- One housing for four places in a rail robot: two wheel shafts and two carriage swivels.
- Datum: the mounting face; plus is the side away from the supporting plate.
- The plate is 8 or 17 mm thick, with a 56 mm hole and four M5 threads on a 66 mm circle.
- Two 6204 bearings (20 x 47 x 14 mm) lie from -27 to -13 and from 9 to 23 mm, with a loose spacer between them. They must be held both ways.
- The wheel shafts also need a 25 x 47 x 7 mm lip seal outside the upper bearing.
- Neighbours leave 37 mm on the minus side and 42 mm on the plus side.
- Load: up to 2 kN radially on a bearing; a swivel also carries 230 N along its axis.
- 320 a year.

Two bearings only share a shaft well if their seats are in line, so both sit in one straight 47 mm bore, cut in a single pass. The part is turned from 6061 bar: the spigot first, then held by it for the bore.

A lip of 41 mm bore and 3 mm thickness stops the stack at the bottom. A DIN 472 circlip in a groove just above 23 mm holds the top. That needs no cover or screws, and the 9 mm of bore beyond the groove takes the 7 mm seal. Swivels need no seal there.

The body is 56 mm outside, so the wall is 4.5 mm, and 3.25 mm at the groove. It runs from -30 to 34 mm, inside the room given.

The spigot is 0.04 mm under 56 mm and centres the housing in its plate. A flange 78 mm across and 10 mm thick carries four 5.5 mm holes on the 66 mm circle.

The part in CadQuery (millimetres):

```python
"""Bearing housing."""

import cadquery as cq

CLEAR = {3: 3.4, 4: 4.5, 5: 5.5, 6: 6.6, 8: 9, 10: 11, 12: 14}

HOUSING_D, HOUSING_FLANGE, HOUSING_FLANGE_T, HOUSING_LOW, HOUSING_HIGH, HOUSING_SCREWS = 56, 78, 10, -30, 34, (66, 4)
MAIN_BEARING = (20, 47, 14)  # 6204
BEARING_A, SPACER_L = -27, 22
SPACER_Z = BEARING_A + MAIN_BEARING[2]
BEARING_B = SPACER_Z + SPACER_L
RING_Z = BEARING_B + MAIN_BEARING[2]


def chamfered(profile):
    """A turned profile of (diameter, z) points as (radius, z); a third number chamfers that corner."""
    at, out = [cq.Vector(p[0] / 2, p[1]) for p in profile], []
    for k, p in enumerate(profile):
        ends = [at[k] + (at[j % len(at)] - at[k]).normalized() * p[2] for j in (k - 1, k + 1)] if len(p) > 2 else [at[k]]
        out += [(q.x, q.y) for q in ends]
    return out


def groove(d, floor, ends):
    """The profile points of a groove in the diameter d."""
    return [(d, ends[0]), (floor, ends[0]), (floor, ends[1]), (d, ends[1])]


HOUSING_GROOVE = 49.5, (RING_Z + 1.85, RING_Z)  # DIN 472
HOUSING = [(41, HOUSING_LOW, 0.3), (HOUSING_D - 0.04, HOUSING_LOW, 1), (HOUSING_D - 0.04, 0), (HOUSING_FLANGE, 0, 0.5), (HOUSING_FLANGE, HOUSING_FLANGE_T, 0.5),
           (HOUSING_D, HOUSING_FLANGE_T), (HOUSING_D, HOUSING_HIGH, 0.5), (MAIN_BEARING[1], HOUSING_HIGH, 1), *groove(MAIN_BEARING[1], *HOUSING_GROOVE),
           (MAIN_BEARING[1], BEARING_A), (41, BEARING_A)]

screw_holes = (
    cq.Workplane("XY")
    .polarArray(HOUSING_SCREWS[0] / 2, 45, 360, HOUSING_SCREWS[1])
    .circle(CLEAR[5] / 2)
    .extrude(HOUSING_FLANGE_T)
)

housing = (
    cq.Workplane("XZ")
    .polyline(chamfered(HOUSING))
    .close()
    .revolve(360, (0, 0, 0), (0, 1, 0))
    .cut(screw_holes)
)

result = housing
```
